The open underside of a robot arm's base needs a cover that also carries its power electronics. Seen from outside, with the base's centre as datum, it drops into a recess 158.6 mm across and 3.3 mm deep. The recess has a ledge in to 142 mm, with four M3 threads on a 149 mm circle, the first at 45°. On the inner side a 68 × 50 mm circuit board must stand 5 mm clear, on 3.2 mm holes at x = −20 and 40, y = −8 and 34. A braking resistor with a 100 × 30 mm foot and 4.5 mm holes at x = ±44, y = −33 gives off up to 40 W and must be cooled. The base stands flat on its stand, so nothing may reach past the underside. We need 100 a year, for indoor use.

The cover is flat and has to spread heat, so it is a disc of 3 mm 5052-H32 aluminium, laser cut. At 158 mm it has 0.3 mm of play a side in the recess, and its outer face stays 0.3 mm inside the base.

The four rim holes are drilled and countersunk in a jig, to 7.12 mm, so the M3 heads lie 0.2 mm under the face. The countersink is 1.9 mm deep; 2 mm sheet would leave almost nothing under the head.

The electronics need fixings that don't stand out of the underside. Four 4.2 mm holes take clinched standoffs for the board, and two 4 mm holes take clinched studs for the resistor. This sheet is soft enough to clinch into. The resistor lies flat on the plate, which carries its heat away.

The part in FreeCAD (millimetres):

```python
"""Base plate."""

import math
import FreeCAD as App
import Part
from FreeCAD import Vector

PLATE_D, PLATE_T, PLATE_PCD, PLATE_SCREWS = 158, 3, 149, 4
BASE_BOARD_SIZE, BASE_BOARD_AT, BASE_BOARD_INSET, CLINCH_D = (68, 50), (10, -13), 4, 4.2
RESISTOR_Y = 33
RESISTOR_PITCH = 88
STUD = 4
THREADS = {2: (0.4, 2.4, 3.8, 1.5), 2.5: (0.45, 2.9, 4.5, 2), 3: (0.5, 3.4, 5.5, 2.5), 4: (0.7, 4.5, 7, 3), 5: (0.8, 5.5, 8.5, 4)}
SUNK_HEAD, SUNK_BELOW = 2.24, 0.2  # ISO 10642 head in thread diameters, and how far it lies under the face


def polar(radius, degrees, z=0):
    return Vector(radius * math.cos(math.radians(degrees)), radius * math.sin(math.radians(degrees)), z)


def sink_d(thread):
    return SUNK_HEAD * thread + 2 * SUNK_BELOW


BASE_BOARD = Vector(*BASE_BOARD_AT, 0)
RESISTOR = Vector(0, RESISTOR_Y, 0)


def base_board_holes():
    x, y = (side / 2 - BASE_BOARD_INSET for side in BASE_BOARD_SIZE)
    return [(x, y), (-x, y), (-x, -y), (x, -y)]


def resistor_holes():
    return [(side * RESISTOR_PITCH / 2, 0) for side in (1, -1)]


def clinch_holes():
    """Place and diameter of the holes for the board's standoffs and the resistor's studs. The plate is drawn with its outer face up, so its y runs against that of the base."""
    return [(Vector(frame.x + x, -frame.y - y, 0), d)
            for frame, holes, d in ((BASE_BOARD, base_board_holes(), CLINCH_D), (RESISTOR, resistor_holes(), STUD)) for x, y in holes]


plate = Part.makeCylinder(PLATE_D / 2, PLATE_T)
clear_r, sink_r = THREADS[3][1] / 2, sink_d(3) / 2
sink_depth = sink_r - clear_r  # 90 degree countersink
for k in range(PLATE_SCREWS):
    turn = 45 + 360 * k / PLATE_SCREWS
    plate = plate.cut(Part.makeCylinder(clear_r, PLATE_T, polar(PLATE_PCD / 2, turn)))
    plate = plate.cut(Part.makeCone(clear_r, sink_r, sink_depth, polar(PLATE_PCD / 2, turn, PLATE_T - sink_depth)))
for place, d in clinch_holes():
    plate = plate.cut(Part.makeCylinder(d / 2, PLATE_T, place))

result = plate
Part.show(result)
```
